- Ties together the tops of two uprights on a test table. A headset's strap is laid over it, and operators lean a hand on it.
- The uprights' inner faces are 80 mm apart. Each upright is 8 mm thick, and its head is 32 mm wide with a flat top.
- Datum: middle of that top. Each upright has two 3.4 mm holes, 8 mm either side of the middle and 7 mm down.
- Load: 50 N in any direction.
- The strap must not snag, and an optical probe works just above, so no bright surfaces.
- Build rate: 30 a year.

The uprights alone would sway sideways under a hand, so the bridge has to do more than span the gap: its ends must sit flat on them. I make it a solid bar, 80 mm long, with end faces 32 × 14 mm that cover the full width of each upright's head. A thin plate or a rod would leave the corners free to rack.

It is milled from 6061 in two set-ups and anodised black, so it throws no light at the probe.

Two M3 threads, 8 mm deep, go into each end at mid-height. The screws come in through the uprights, and the top stays flush and free of heads for the strap. The bar's four long edges have a 0.3 mm chamfer, because sharp ones can catch the strap and cut a leaning hand. The 14 mm height leaves 5.5 mm of metal above and below each thread. Strength is no issue: 50×80/4 = 1,000 N mm on 32×14²/6 = 1,045 mm³ is about 1 MPa.

CAD program (build123d, mm):

```python
"""Rest bridge. It lies along y, with y = 0 midway between the uprights and z = 0 at their feet; the middle of their tops, the brief's datum, is at x = -344, z = 118."""

import math
from build123d import *

EDGE_BREAK = 0.3  # on milled edges that a hand meets
PITCH = {2: 0.4, 2.5: 0.45, 3: 0.5, 4: 0.7, 5: 0.8, 6: 1, 8: 1.25, 12: 1.75}
ADD = Mode.ADD
CUT = Mode.SUBTRACT
CENTRE = ((0, 0),)
WAY = {"x": Vector(1, 0, 0), "y": Vector(0, 1, 0), "z": Vector(0, 0, 1)}


def level(axis, at):
    return {"x": Plane.YZ.offset(at), "y": Plane.XZ.offset(-at), "z": Plane.XY.offset(at)}[axis]


def panel(u0, u1, v0, v1, r=0):
    with BuildSketch() as sketch:
        with Locations(((u0 + u1) / 2, (v0 + v1) / 2)):
            RectangleRounded(abs(u1 - u0), abs(v1 - v0), r) if r else Rectangle(abs(u1 - u0), abs(v1 - v0))
    return sketch.sketch


def block(axis, a, b, sketch, mode=ADD):
    extrude(level(axis, a) * sketch, amount=abs(b - a), dir=WAY[axis] * math.copysign(1, b - a), mode=mode)


def rounds(axis, a, b, d, spots=CENTRE, mode=ADD):
    block(axis, a, b, Sketch([Face(Wire.make_circle(d / 2, Plane((*spot, 0)))) for spot in spots]), mode)


def holes(axis, a, b, d, spots=CENTRE):
    rounds(axis, a, b, d, spots, CUT)


def tapped(axis, a, b, m, spots=CENTRE):
    """Blind threads, drilled two pitches deeper."""
    holes(axis, a, b, m, spots)
    holes(axis, b, b + math.copysign(2 * PITCH[m], b - a), round(m - PITCH[m], 1), spots)


UPRIGHT_Y = 44
UPRIGHT_THICK = 8
UPRIGHT = [(-348, 0), (-282, 0), (-282, 42, 20), (-328, 105, 12), (-328, 118), (-360, 118), (-360, 102, 20), (-348, 48, 40)]
BRIDGE_SCREWS = [(-352, 111), (-336, 111)]

half = UPRIGHT_Y - UPRIGHT_THICK / 2
with BuildPart() as bridge:
    block("z", 104, UPRIGHT[4][1], panel(UPRIGHT[5][0], UPRIGHT[4][0], -half, half))
    chamfer(bridge.edges().filter_by(Axis.Y), EDGE_BREAK)  # the long edges, under the strap and the hand
    for side in (-1, 1):
        tapped("y", side * half, side * (half - 8), 3, BRIDGE_SCREWS)

result = bridge.part
```
